A greased gear case beside a robot's battery needs its lid, which also carries the inner ends of a shaft and a pin. Distances x run outward from the robot's middle. The others are y (back) and z (up) from the floor point below it, all in mm.

- The battery's side lies at x 9.4.
- The case's mouth at x 9.8 is a taut outline round five circles, 0.1 outside them: (20, 28) radius 10.9; (27.2, 45) radius 2.6; (9.13, 50.45) radius 8.7; (4.6, 23.5) radius 2.6; (20, 19) radius 2.9.
- Two 2 mm screws come in from outside at (4.6, 23.5) and (27.2, 45). The case's plate has its inner face at x 17.5.
- Shaft at (20, 28): a bush 4 across and 3 long, ending at x 13.9, loaded with about 10 N at stall.
- Gear pin, 2 across, at (15.13, 40.05), starting at x 10.45. Its gear starts at x 11.6.
- Gear centres must hold. 100,000 a year.

The lid is half of two bearings, so it needs a stiff material and a close fit in the case. I mould it in glass-filled nylon as a 1.3 mm plate whose rim stands 0.04 mm outside the five circles. That leaves about 0.05 mm to the mouth, and the rim centres the lid without dowels.

Two posts reach across to the case's plate and take the screws in 1.6 mm pilot holes. The screws clamp post against plate, so the lid can't bow toward the gears. No screw head lies on the battery's side, where there is only 0.4 mm of room.

A 6.2 mm boss holds the bush in a 3.97 mm seat, pressed in lightly against a shoulder. The gear pin's seat is blind, with 0.55 mm of plate behind it, so the pin can't creep out into the battery. The small boss round it ends 0.15 mm short of the gear and serves as its thrust face.

CAD program (CadQuery, mm):

```python
"""Right gear cover. Here x runs to the robot's left: the lid is drawn on the left and mirrored, so it lies at minus the brief's x."""

import math
import cadquery as cq

DRAFT = 0.7  # degrees, on the screw posts and the bush's boss
PILOT = 1.6
BOSS = 4.0
LEAD_IN = 0.3
WHEEL_Y = 20
WHEEL_Z = 19
AXLE_HEAD_D = 5.2
MODULE = 0.5
PINION_Z, COMPOUND_Z, OUTPUT_Z, RING_Z = 12, 36, 40, 48
COVER_SPIGOT = 0.04
COMPOUND_ANGLE, MOTOR_ANGLE = 112, 120  # of each axis, seen from the one before
COVER_X = 9.8
COVER_T = 1.3
CASE_X = 17.5
COMPOUND_X = 11.6
OUTPUT_X = 14.1
GEAR_PIN_D = 2
GEAR_PIN_L = 9
BUSH_L = 3
INNER_BUSH_D = 4
BUSH_GRIP = 0.03
GEAR_PIN_X = 10.45
COVER_SCREWS = [(4.6, 23.5), (27.2, 45)]


def tan(degrees):
    return math.tan(math.radians(degrees))


def polar(r, degrees, about=(0, 0)):
    return about[0] + r * math.cos(math.radians(degrees)), about[1] + r * math.sin(math.radians(degrees))


REAR_AXIS = (WHEEL_Y, WHEEL_Z)
SHAFT_AXIS = polar(MODULE * (RING_Z - PINION_Z) / 2, 90, REAR_AXIS)
COMPOUND_AXIS = polar(MODULE * (OUTPUT_Z + PINION_Z) / 2, COMPOUND_ANGLE, SHAFT_AXIS)
MOTOR_AXIS = polar(MODULE * (COMPOUND_Z + PINION_Z) / 2, MOTOR_ANGLE, COMPOUND_AXIS)
GEAR_ROOM = [(*SHAFT_AXIS, 10.9), (*COVER_SCREWS[1], 2.6), (*MOTOR_AXIS, 8.7), (*COVER_SCREWS[0], 2.6), (*REAR_AXIS, AXLE_HEAD_D / 2 + 0.3)]


def rod(x, axis, d, h):
    return cq.Workplane("YZ", origin=(x, *axis)).circle(d / 2).extrude(h)


def post(x, axis, d, h):
    """A drafted boss, d across at its tip, that widens over h toward its root."""
    return cq.Solid.makeCone(d / 2, d / 2 + h * tan(DRAFT), h, cq.Vector(x, *axis), cq.Vector(-1, 0, 0))


def lead_in(x, axis, d):
    """The chamfer at the mouth of a bore."""
    return cq.Solid.makeCone(d / 2 + LEAD_IN, d / 2, LEAD_IN, cq.Vector(x, *axis), cq.Vector(-1, 0, 0))


def hoop(plane, circles, grow=0):
    """The outline that a taut band makes round circles (x, y, radius), listed anticlockwise."""
    ring = [(x, y, r + grow) for x, y, r in circles]
    pairs = list(zip(ring, ring[1:] + ring[:1]))
    normals = [math.degrees(math.atan2(b[1] - a[1], b[0] - a[0]) - math.acos((a[2] - b[2]) / math.dist(a[:2], b[:2]))) for a, b in pairs]
    outline = plane.moveTo(*polar(ring[0][2], normals[-1], ring[0]))
    for k, (a, b) in enumerate(pairs):
        sweep = (normals[k] - normals[k - 1]) % 360
        outline = outline.threePointArc(polar(a[2], normals[k] - sweep / 2, a), polar(a[2], normals[k], a))
        if k < len(pairs) - 1:
            outline = outline.lineTo(*polar(b[2], normals[k], b))
    return outline.close()


face, bush = COVER_X + COVER_T, OUTPUT_X - 0.2
bush_bore = INNER_BUSH_D - BUSH_GRIP

cover = hoop(cq.Workplane("YZ", origin=(COVER_X, 0, 0)), GEAR_ROOM, grow=COVER_SPIGOT).extrude(COVER_T)
for screw in COVER_SCREWS:
    cover = cover.union(post(CASE_X, screw, BOSS, CASE_X - face)).cut(rod(CASE_X, screw, PILOT, -5.8))

cover = (
    cover
    .union(post(bush, SHAFT_AXIS, INNER_BUSH_D + 2.2, bush - face))
    .union(rod(face, COMPOUND_AXIS, BOSS, COMPOUND_X - 0.15 - face))
    .cut(rod(bush, SHAFT_AXIS, bush_bore, -BUSH_L))
    .cut(lead_in(bush, SHAFT_AXIS, bush_bore))
    # Blind in case and cover, so that the pin can't walk out against the battery.
    .cut(rod(GEAR_PIN_X - 0.1, COMPOUND_AXIS, GEAR_PIN_D + 0.05, GEAR_PIN_L + 0.2))
)

result = cover.mirror("YZ")
```
